A 3 kg camera drone lands on two front legs and two short rear legs. This part is the soft end of a rear leg. It grips the ground, takes the knock of landing and can be replaced without tools.

Heights are from the ground. The leg is a printed nylon tube, 22 mm across, that ends in a flat shoulder at 15 mm. From there a 17 mm spigot runs down to 5 mm. Its last 1.5 mm carries a bead, 17.8 mm across at the top and tapering to 16 mm at the tip. The two rear legs stand 43 mm apart, centre to centre.

Load: about 10 N standing and 30 N in a firm landing, with some sideways scrub. Outdoors on grass, gravel and concrete, 0 to 40 °C, in sunlight. We need 200 a year.

Grip, sunlight and a tool-free snap fit all point to EPDM, compression moulded in one piece.

The socket is 16.5 mm across, so the rubber stretches 3% over the 17 mm spigot and stays tight. A groove at its bottom, 17.3 mm across, takes the bead. The core leaves that groove by stretching the rubber about 5%, so the mould needs no moving parts inside.

Below the spigot lie 5 mm of solid rubber. The outside is 28 mm, which gives 5.7 mm round the socket, covers the leg's shoulder and leaves 15 mm between the two feet. The lower edge has an 8 mm radius so that it slides over stones instead of catching. The flat left under it is 12 mm across; 30 N on it is 0.27 MPa. The upper edge has a 3 mm radius. Between the two radii runs a straight band, and the mould parts there.

CAD program (FreeCAD, mm):

```python
"""Rear foot."""

import math

import FreeCAD as App
import Part
from FreeCAD import Vector

FOOT_SPIGOT_D = 17
SPIGOT_L = 10
SPIGOT_BEAD = 0.4
SPIGOT_STRETCH = 0.5
FOOT_D = 28
FOOT_H = 15


def corner(x, z, r, start, end):
    """An arc in the XZ plane about (x, z), between two angles in degrees."""
    points = []
    for angle in (start, (start + end) / 2, end):
        a = math.radians(angle)
        points.append(Vector(x + r * math.cos(a), 0, z + r * math.sin(a)))
    return Part.Arc(*points).toShape()


def spigot_edge(d, top):
    """The flank of a spigot with its bead, downward from top; a rubber foot snaps over it."""
    r, end = d / 2, top - SPIGOT_L
    return [(r, top), (r, end + 1.5), (r + SPIGOT_BEAD, end + 1.5), (r - 0.5, end)]


r = FOOT_D / 2
bottom_r = 8
top_r = 3

inner = Part.makePolygon([Vector(x, 0, z) for x, z in [
    (r - top_r, FOOT_H),
    *spigot_edge(FOOT_SPIGOT_D - SPIGOT_STRETCH, FOOT_H),
    (0, FOOT_H - SPIGOT_L),
    (0, 0),
    (r - bottom_r, 0),
]])
profile = Part.Wire([
    *inner.Edges,
    corner(r - bottom_r, bottom_r, bottom_r, -90, 0),
    Part.LineSegment(Vector(r, 0, bottom_r), Vector(r, 0, FOOT_H - top_r)).toShape(),
    corner(r - top_r, FOOT_H - top_r, top_r, 0, 90),
])

result = Part.Face(profile).revolve(Vector(0, 0, 0), Vector(0, 0, 1), 360)
Part.show(result)
```
